All connections of a bench robot enter through one panel on the back of its base. Lay out that panel.

Seen from behind, u runs across from the centre and v up from the bench. The base has a window at u = ±43, v = 23 to 134, and M4 threads at u = ±50, v = 18 and 141. The flat face allows u = ±59, v = 11 to 151. Everything that reaches inside must pass the window.

To be carried:
- a size 10 B connector: cut-out 35 × 65, four M4 at 32 × 83
- a 15-pin D-sub: cut-out 27.5 × 11, screws 33.3 apart
- three M12 air unions with 14 mm nuts
- an opening of 19 × 54 for a battery door, with M3 nuts 65 apart
- three M4 earth points

Plugs are pulled by hand. Indoor use, 1,500 a year.

The connector decides the layout. Its screws span 83 mm, so it stands upright in the 111 mm high window, at u = -22. That leaves the other half for the D-sub, also upright at u = 13, and the battery door at u = 33. The air unions fill the lower corner, and the earth studs stand in line above and below the D-sub.

The blank is 116 × 136 mm, laser-cut from 1.9 mm DC01 steel. This is thick enough for clinch nuts and studs, so the connector and the battery door need no loose nuts. The D-sub's screw holes leave only 1.35 mm of metal beside its cut-out. They are drilled in a jig after cutting rather than burnt so close to an edge.

The panel is powder-coated. The earth points stay masked, because paint there would break the earth path.

The model, in CadQuery:

```python
"""Rear panel."""

import cadquery as cq


def paired(*places):
    """Each place, and its twin across the x axis."""
    return [(x, side * y) for x, y in places for side in (-1, 1)]


CLEAR = {3: 3.4, 4: 4.5, 5: 5.5, 8: 9}
CLINCH = {3: (4.2, 6.3, 1.5), 4: (5.4, 7.9, 2)}  # self-clinching nuts: hole in the sheet, body, height
STUD_D = 4
PANEL_T = 1.9
REAR_HALF, REAR_LOW, REAR_TOP = 58, 12, 148
REAR_SCREWS = [(u, v) for v in (18, 141) for u in (-50, 50)]  # the rear panel's places: across as seen from behind, and height
SOCKET_AT, REAR_DSUB, REAR_AIR = (-22, 76), (13, 84), [(13, 32), (33, 32), (33, 50)]
REAR_EARTHS = [(13, 52), (13, 111), (13, 126)]  # a stud for each earth lead
HATCH_AT = (33, 97)
HATCH_OPENING = (19, 54)
HATCH_SCREWS = [(0, -32.5), (0, 32.5)]
SOCKET_CUT, SOCKET_HOLES = (35, 65), paired((-16, 41.5), (16, 41.5))  # heavy-duty connector, size 10 B
FITTING_THREAD = 12
DSUB_CUT, DSUB_PITCH, DSUB_HOLE = (27.5, 11), 33.3, 3.1  # D-sub 15


def rounded(at, size, radius):
    """A plate of the panel's thickness with rounded corners, centred on a place."""
    return (
        cq.Workplane("XY", origin=(at[0], at[1], 0))
        .rect(*size)
        .extrude(PANEL_T)
        .edges("|Z")
        .fillet(radius)
    )


def shifted(places, by):
    return [(x + by[0], y + by[1]) for x, y in places]


def dsub_screws(at):
    return shifted([(0, s * DSUB_PITCH / 2) for s in (-1, 1)], at)


panel = (
    rounded((0, (REAR_TOP + REAR_LOW) / 2), (2 * REAR_HALF, REAR_TOP - REAR_LOW), 4)
    .cut(rounded(SOCKET_AT, SOCKET_CUT, 2))
    .cut(rounded(REAR_DSUB, DSUB_CUT[::-1], 2))
    .cut(rounded(HATCH_AT, HATCH_OPENING, 1))
)

result = (
    panel.faces(">Z")
    .workplane(origin=(0, 0, 0))
    .pushPoints(REAR_AIR).hole(FITTING_THREAD + 0.4)
    .pushPoints(REAR_SCREWS).hole(CLEAR[4])
    .pushPoints(shifted(SOCKET_HOLES, SOCKET_AT)).hole(CLINCH[4][0])
    .pushPoints(shifted(HATCH_SCREWS, HATCH_AT)).hole(CLINCH[3][0])
    .pushPoints(dsub_screws(REAR_DSUB)).hole(DSUB_HOLE)
    .pushPoints(REAR_EARTHS).hole(STUD_D)
)
```
